In a small headlight the reflector must sit exactly over the LED, without touching its metal-core board, and must be pushed forward so that it and the front cover cannot rattle. One piece should do both.

Datum is the LED board's top face. The LED is 5 × 5 mm and 0.7 mm high, with a dome up to 2.9 mm. The reflector's neck ends 1.0 mm above the board; it is 10.2 mm inside and 13.2 mm outside. Two screw heads on the board come within 7.5 mm of the centre. The cover's snap hooks take the forward push, so keep it gentle. The LED's junction reaches about 90 °C. No light path may be blocked above the neck's first half millimetre. Order quantity is 30,000 a year.

Heat beside the LED and the need for a gentle spring both point to silicone, here 40 Shore A, compression moulded. It also insulates the metallised reflector from the board.

The ring is 13 mm across, which backs nearly the whole end of the neck and stays 1 mm clear of the screw heads. A 5.2 mm square hole locates it on the LED's body with 0.1 mm on each side.

It is 1.3 mm thick in a 1.0 mm gap. That 0.3 mm of squeeze, 23%, pushes reflector and cover forward and takes up their tolerances.

A lip 10 mm across and 0.2 mm high enters the neck with about 0.1 mm of play all round and centres the reflector. It is 0.8 mm thick, so the dome stays free.

The lip is this low for the sake of the light. The neck presses down only the ring outside the lip, so the lip's top stays 1.3 + 0.2 = 1.5 mm above the board. That is 0.5 mm inside the neck, all that is allowed; a lip 0.4 mm high would reach 0.7 mm, 0.2 mm too far. As nothing is left over, the drawing gives the 1.5 mm no plus tolerance.

The part in FreeCAD (millimetres):

```python
"""Centring ring."""

import FreeCAD as App
import Part
from FreeCAD import Vector

PLAY = 0.2
LED_W = 5
CENTRING_D = 13
CENTRING_LIP_D = 10
CENTRING_T = 1.3


def disc(r, y, t):
    """A disc square to the torch, from y forward."""
    return Part.makeCylinder(r, t, Vector(0, y, 0), Vector(0, 1, 0))


hole_w = LED_W + PLAY
ring = disc(CENTRING_D / 2, 0, CENTRING_T).cut(
    Part.makeBox(hole_w, CENTRING_T + 2, hole_w, Vector(-hole_w / 2, -1, -hole_w / 2))
)
lip_h = 0.2  # low, to keep out of the light
lip = disc(CENTRING_LIP_D / 2, CENTRING_T, lip_h).cut(  # lip inside the reflector's neck
    disc(CENTRING_LIP_D / 2 - 0.8, CENTRING_T - 1, lip_h + 2)
)

result = ring.fuse(lip).removeSplitter()
Part.show(result)
```
